This is the upper half of a folding quadcopter arm, one per craft, 300,000 a year. Datum: hinge axis, X along the arm, Y to the left seen from above, z = 0 at the finished arm's underside; mm.

- Hinge: 5.0 post between faces at z 3.95 and 9.55. Within 12 of the axis only that height is free.
- Open stop: a body rib touches at (3.3, 10.5).
- Detent: a sprung nose, 6.0 from the axis when free, presses at 150° from X when open and at 270° when folded, z 3.8 to 8.3.
- Rotor axis: (78, 6.1). Upper bush 4 across and 2 long, from z 10.5; rotor hub above z 14; crown gear 16.4 across, teeth below z 4.1.
- Motor: 7 x 16 can along X at z 5.5, front face 10 inboard of the rotor axis. Two 0.8 wires, with a plug on, leave through the hinge end.
- A cover closes the underside at z 4, with four 1.4 mm screws.

Lift is 0.4 N, rotor torque 4.5 mN m.

Everything here goes in from below, so the arm is an ABS trough with 1 mm walls, moulded with a plain core and closed by the cover. It is 11.4 mm wide, and 20 mm at the pod. The top steps down from z 11.5 to 9.5 before the arm enters the body.

The hinge sleeve is 5.5 mm long with a 5.08 mm bore, which leaves 0.05 mm of play at each end. Ribs and a spine tie it to the arm. A cam on the root has a ramp for each end of the swing. The open ramp is turned by 2.5°, so the nose presses the arm on its stop.

Two saddles shut the can in lengthwise. A tower up to z 13.5 holds the bush on six small lands, which yield as it is pressed in. A side slit in the root lets the wires in with their plug already on.

The model, in CadQuery:

```python
"""Rear left arm."""

import math
import cadquery as cq

WALL = 1.0
DRAFT = 1.0
RIB_DRAFT = 0.6
RIB = 1.1
LEAD_IN = 0.3
LAND_W = 0.25
BUSH_CRUSH = 0.06
PILOT_D = 1.1
BOSS_D = 3.3
EASY_RAMP = 30  # of the folded detent ramp, which pushes the sprung nose toward the fixed end of its leaf spring, where a steeper one would wedge
HEADING, FOLDED, HAND = -29.6, 90, -1
LENGTH, OFFSET, ELBOW = 78, 6.1, (4.2, -0.5)
OPEN_RAMP, ADVANCE = 58, 2.5
ARM_HALF, ARM_SEAM, ROOT_TOP, ARM_TOP, ARM_EDGE = 5.7, 4, 9.5, 11.5, 0.8
STEP_X = 21
STEP_SKEW = 30
ROOT_R, ROOT_ROOF, SLEEVE_D, POST_D = 5.8, 1.6, 7.1, 5.0
FOLD_PLAY = 0.08
LEAD_SLOT, LEAD_SLIT, ROOT_RIBS = (118, 170), 121, (205, 290)  # degrees round the root
CAM_R = 7.05
CAM_TOP = 8.8
NOSE_R = 0.6
NOSE_TIP_R = 6
NOSE_PRELOAD = 0.45
POD = [(-13.6, ARM_HALF, 0.8), (-13, 8.7, 2), (-9.6, 8.7, 2), (-8, 7.4, 1), (-4.8, 10, 8), (3.8, 10, 10), (15.6, 0, 6)]
EAR_SCREW = (-11, 6.3)
MID_SCREW = -34
TIP_SCREW = 10.1
TOWER = [(8.6, 12.2), (7.4, 12.2), (3.4, 13.5)]
MOTOR_D = 7
MOTOR_L = 16
MOTOR_FACE, MOTOR_Z, MOTOR_PLAY = -10, 5.5, 0.15
BUSH_D, BUSH_L, BUSH_Z = 4, 2, 10.5  # ISO 2795 bush 1.5 x 4 x 2
SHAFT_D = 1.5
RUNNING_PLAY = 0.04


def slope(degrees):
    return math.tan(math.radians(degrees))


def polar(radius, degrees):
    return radius * math.cos(math.radians(degrees)), radius * math.sin(math.radians(degrees))


def oblong(x0, x1, y0, y1):
    return [(x0, y0), (x1, y0), (x1, y1), (x0, y1)]


def outline(corners, inset=0.0):
    """A closed wire through corners (x, y) or (x, y, radius), moved in by inset."""
    if sum(a[0] * b[1] - b[0] * a[1] for a, b in zip(corners, [*corners[1:], corners[0]])) < 0:
        corners = corners[::-1]
    points, turns = [cq.Vector(c[0], c[1], 0) for c in corners], []
    for k, corner in enumerate(corners):
        come, go = (points[k] - points[k - 1]).normalized(), (points[(k + 1) % len(points)] - points[k]).normalized()
        angle = math.atan2(come.cross(go).z, come.dot(go))
        inward = cq.Vector(0, 0, 1).cross(come + go).normalized()
        tip = points[k] + inward * (inset / math.cos(angle / 2))
        if len(corner) > 2 and corner[2]:
            radius = max(corner[2] - inset * math.copysign(1, angle), 0.15)
            run, sag = radius * math.tan(abs(angle) / 2), radius * (1 / math.cos(angle / 2) - 1)
            turns.append([tip - come * run, tip + inward * math.copysign(sag, angle), tip + go * run])
        else:
            turns.append([tip])
    edges = []
    for turn, following in zip(turns, [*turns[1:], turns[0]]):
        if len(turn) > 1:
            edges.append(cq.Edge.makeThreePointArc(*turn))
        edges.append(cq.Edge.makeLine(turn[-1], following[0]))
    return cq.Wire.assembleEdges(edges)


def drafted(corners, z0, z1, draft=DRAFT, inset=0.0):
    """An outline at z0 that draws in toward z1."""
    near = outline(corners, inset).moved(cq.Location((0, 0, z0)))
    far = outline(corners, inset + slope(draft) * abs(z1 - z0)).moved(cq.Location((0, 0, z1)))
    return cq.Workplane(obj=cq.Solid.makeLoft([near, far], True))


def rib(corners, tip, root):
    """An outline at its tip that thickens toward its root."""
    return drafted(corners, tip, root, -RIB_DRAFT)


def turned(profile):
    """A round feature through (radius, height) points."""
    points = [(0, profile[0][1]), *profile, (0, profile[-1][1])]
    return cq.Workplane("XZ").polyline(points).close().revolve(360, (0, 0, 0), (0, 1, 0))


def boss(d, tip, root):
    """A round post of diameter d at its tip, thicker toward its root."""
    return turned([(d / 2, tip), (d / 2 + slope(RIB_DRAFT) * abs(root - tip), root)])


def bore(d, mouth, floor, lead=LEAD_IN):
    """A cored hole from its mouth to its floor, with a lead-in."""
    way = math.copysign(1, floor - mouth)
    start = [(d / 2 + lead, mouth), (d / 2, mouth + way * lead)] if lead else [(d / 2, mouth)]
    return turned([*start, (d / 2, floor)])


def ribbed_bore(d, mouth, floor, crush=BUSH_CRUSH, lands=6, lead=LEAD_IN):
    """A seat for a pin of diameter d: wider than the pin, but for the lands that the pin crushes."""
    seat = bore(d + 0.2, mouth, floor, 0)
    land = drafted(oblong(0, d, -LAND_W / 2, LAND_W / 2), mouth, floor, 0)
    for k in range(lands):
        seat = seat.cut(turn_z(land, 360 / lands * k))
    return seat.union(
        turned([(d / 2 + lead, mouth), ((d - crush) / 2, mouth + math.copysign(lead + crush / 2, floor - mouth)), ((d - crush) / 2, floor)])
    )


def turn_z(part, degrees):
    return part.rotate((0, 0, 0), (0, 0, 1), degrees)


def sector(radius, start, end):
    return [(0, 0), *(polar(radius, start + (end - start) * k / 3) for k in range(4))]


def arm_neck():
    return [(ELBOW[0], OFFSET + ARM_HALF, 1.5), (ELBOW[1], 5, 1.2), (-2, 0, 1.2), (3.5, -3.5, 1.2), (7.8, OFFSET - ARM_HALF, 6)]


def arm_plan():
    pod = [(LENGTH + x, y, r) for x, y, r in POD]
    inner = [(x, OFFSET - y, r) for x, y, r in pod[:-1]]
    outer = [(x, OFFSET + y, r) for x, y, r in reversed(pod)]
    return [*inner, *outer, *arm_neck()]


def at_rotor(part, x=0, y=0):
    return part.translate((LENGTH + x, OFFSET + y, 0))


def step_plane():
    """The skew ramp up from the root; its normal points into the thick part of the arm."""
    return cq.Plane(
        (STEP_X - 2, OFFSET, ROOT_TOP),
        (*polar(1, STEP_SKEW + 90), 0),
        (*polar(ARM_TOP - ROOT_TOP, STEP_SKEW), -2.5),
    )


def beam_skin(inset=0.0):
    low = ARM_SEAM - bool(inset)
    step = drafted(oblong(-10, 40, -15, 20), ROOT_TOP - inset, ARM_TOP + 1, 0).intersect(
        cq.Workplane(step_plane()).workplane(offset=inset).rect(200, 200).extrude(-100)
    )
    skin = drafted(arm_plan(), low, ARM_TOP - inset, inset=inset - slope(DRAFT) * bool(inset))
    if not inset:
        skin = skin.faces(">Z").edges().fillet(ARM_EDGE)
    root = turned([(ROOT_R - inset + slope(DRAFT) * bool(inset), low), (ROOT_R - inset - slope(DRAFT) * (ARM_TOP - ARM_SEAM), ARM_TOP)])
    tower = turned([(TOWER[0][0] - inset + 0.1, ARM_TOP - 2), (TOWER[0][0] - inset, TOWER[0][1] - inset), *((r - inset / 5, z - inset) for r, z in TOWER[1:])])
    return skin.union(root).cut(step).union(at_rotor(tower))


def lead_slit():
    """The motor's leads are laid through it sideways, with their plug on."""
    return turn_z(rib(oblong(SLEEVE_D / 2 + 0.5, ROOT_R + 1, -0.5, 0.5), ROOT_TOP + 0.5, ARM_SEAM - 1), LEAD_SLIT)


def detent_cam():
    """The land on the root, with a ramp where the spring's nose lies when the arm is open and one where it lies when folded."""
    ramps = []
    for heading, way, angle, advance in ((HEADING, 1, OPEN_RAMP, ADVANCE), (FOLDED, -1, EASY_RAMP, 0)):
        nose = cq.Location((0, 0, 0), (0, 0, 1), HAND * (180 - heading) - advance) * cq.Location(
            (NOSE_TIP_R + NOSE_PRELOAD + NOSE_R, 0, 0), (0, 0, 1), -way * angle
        )
        ramps.append([(nose * cq.Location((-NOSE_R, way * run, 0))).toTuple()[0][:2] for run in (-2.2, 4)])
    cam = drafted([(0, 0), *ramps[0], polar(13, 210), *reversed(ramps[1])], ARM_SEAM, CAM_TOP, RIB_DRAFT)
    return cam.intersect(boss(2 * CAM_R, CAM_TOP, ARM_SEAM))


def motor_bed():
    """The room for the can in the saddles, open downward."""
    can = (
        cq.Workplane("YZ", origin=(MOTOR_FACE + 1, 0, MOTOR_Z - 5))
        .slot2D(10 + MOTOR_D + RUNNING_PLAY, MOTOR_D + RUNNING_PLAY, 90)
        .extrude(-MOTOR_L - 2)
    )
    return can.intersect(rib(oblong(MOTOR_FACE - MOTOR_L - MOTOR_PLAY, MOTOR_FACE + MOTOR_PLAY, -5, 5), MOTOR_Z + 4, MOTOR_Z - 2))


def arm_beam():
    tail = MOTOR_FACE - MOTOR_L
    saddles = (
        rib(oblong(MOTOR_FACE - 1.2, MOTOR_FACE + MOTOR_PLAY + RIB, -5.2, 5.2), ARM_SEAM + 0.4, ARM_TOP - WALL / 2)
        .union(rib(oblong(tail - MOTOR_PLAY - RIB, tail + 1.2, -5.1, 5.1), ARM_SEAM + 0.4, ARM_TOP - WALL / 2))
        .cut(motor_bed())
        .cut(rib(oblong(tail - 2, MOTOR_FACE + 2, -2.3, 2.3), MOTOR_Z + 2.35, ARM_SEAM))  # way for the leads and the pinion
    )

    slot_plane = cq.Workplane("XY", origin=(0, 0, ROOT_TOP - ROOT_ROOF - 0.05))
    slot = (
        slot_plane.circle(ROOT_R - WALL - 0.12)
        .circle(SLEEVE_D / 2 + 0.1)
        .extrude(2)
        .intersect(slot_plane.polyline(sector(9, *LEAD_SLOT)).close().extrude(2))
    )

    y, end = OFFSET - 1, STEP_X + 3
    spine = rib(
        [(2.9, -0.9), (10, y - 0.65), (end, y - 0.65), (end, y + 0.65), (9.5, y + 0.65), (2.6, 1.5)], ARM_SEAM + RIB + 0.15, ARM_TOP
    ).intersect(beam_skin(WALL / 2))

    beam = beam_skin().union(detent_cam()).cut(beam_skin(WALL))

    # Hinge sleeve, tied to the root by a thick roof and ribs and to the arm by a spine
    beam = beam.union(boss(SLEEVE_D, ARM_SEAM, ROOT_TOP - WALL / 2))
    beam = beam.union(boss(2 * ROOT_R - WALL, ROOT_TOP - ROOT_ROOF, ROOT_TOP - WALL / 2))
    root_rib = rib(oblong(SLEEVE_D / 2 - 0.5, ROOT_R - WALL / 2, -RIB / 2, RIB / 2), ARM_SEAM + 0.3, ROOT_TOP - WALL / 2)
    for angle in ROOT_RIBS:
        beam = beam.union(turn_z(root_rib, angle))
    beam = beam.union(spine)
    for mouth in (ARM_SEAM, ROOT_TOP):
        beam = beam.cut(bore(POST_D + FOLD_PLAY, mouth, (ARM_SEAM + ROOT_TOP) / 2))
    beam = beam.cut(slot).cut(lead_slit())

    beam = (
        beam.union(at_rotor(saddles))
        .union(at_rotor(boss(BUSH_D + 2.2, BUSH_Z, TOWER[-1][1] - WALL * 0.7)))
        .cut(at_rotor(ribbed_bore(BUSH_D, BUSH_Z, BUSH_Z + BUSH_L)))
        .cut(at_rotor(bore(SHAFT_D + 0.6, TOWER[-1][1], BUSH_Z, 0)))
    )

    x, y = EAR_SCREW
    arm_screws = [(MID_SCREW, 0), (x, y), (x, -y), (TIP_SCREW, 0)]
    for x, y in arm_screws:
        beam = beam.union(at_rotor(boss(3.8 if y else BOSS_D - 0.3, ARM_SEAM, ARM_TOP - WALL * 0.8), x, y))
    for x, y in arm_screws:
        beam = beam.cut(at_rotor(bore(PILOT_D, ARM_SEAM, ARM_TOP - WALL - 1), x, y))
    return beam


result = arm_beam()
```
